- Supports the foot of an upright transmitting tube in a satellite and takes its heat, about 35 W, into the base deck.
- Datum: the tube's axis at the deck's top face.
- Tube: 36 mm across, 1.8 kg, hot at its lower end, which is bedded in this part. Its output connector needs the space above 65 mm.
- Deck: screws come up from below at (±21, ±12), size M4.
- A sheet rail, 56 mm wide across its flat back and 64 mm over its bent ribs, stands against this part with its face 24 mm from the axis, toward -y. It is held by two M4 screws at x = ±23, 32 mm up.
- Launch: 30 g down, 530 N.
- No air; four a year.

In vacuum the heat must pass through metal, so the tube's end sits in a close pocket instead of a bracket. The pocket is 36.2 mm across and 38 mm deep. Its wall offers 4,300 mm² across a 0.1 mm gap, which the bedding fills.

The block is 56 mm wide, like the rail's flat back, 48 mm deep and 44 mm high, well below the connector. Its whole 2,700 mm² underside lies on the deck. Laid dry, it would pass heat only round the four screws, so it goes on unpainted deck in a film of low-outgassing thermal grease: 0.1 mm of it, at 0.7 W/m K, costs about 2 K. A 6 mm floor carries the tube.

All the threads lie in the thick corners beside the pocket: four from below, 11 mm deep, and two from the rail's side, 10 mm deep. The nearest stays about 4 mm from the bore.

6061-T6 conducts well and mills easily; four blocks a year don't justify anything but milling.

CAD program (build123d, mm):

```python
"""Heat sink. Takes the collector's heat into the deck; the rail is screwed to its -y side."""

from build123d import *

def corners(x, y):
    """The four points at plus and minus x and y."""
    return [(x, y), (-x, y), (-x, -y), (x, -y)]


PITCH = {3: 0.5, 4: 0.7, 5: 0.8, 6: 1, 8: 1.25, 10: 1.5, 12: 1.75}
TUBE_D = 36
SINK, SINK_FLOOR, SINK_SCREWS, SINK_SIDE_SCREWS = (56, 48, 44), 6, corners(21, 12), [(-23, 32), (23, 32)]
UP = (Align.CENTER, Align.CENTER, Align.MIN)
HERE = Location()
FLIP = Rot(180, 0, 0)
CENTRE = [(0, 0)]


def boss(spots, d, z0, z1, at=HERE, mode=Mode.ADD):
    with Locations(*[at * Pos(x, y, z0) for x, y in spots]):
        Cylinder(d / 2, z1 - z0, align=UP, mode=mode)


def bore(spots, d, z0, z1, at=HERE):
    boss(spots, d, z0, z1, at, Mode.SUBTRACT)


def tap(spots, d, depth, top, at=HERE):
    """Blind threads down from top, each drilled three pitches deeper."""
    bore(spots, d, top - depth, top, at)
    bore(spots, d - PITCH[d], top - depth - 3 * PITCH[d], top, at)


with BuildPart() as part:
    Box(*SINK, align=UP)
    bore(CENTRE, TUBE_D + 0.2, SINK_FLOOR, SINK[2])
    tap(SINK_SCREWS, 4, 11, 0, FLIP)
    tap(SINK_SIDE_SCREWS, 4, 10, SINK[1] / 2, Rot(90, 0, 0))

result = part.part
```
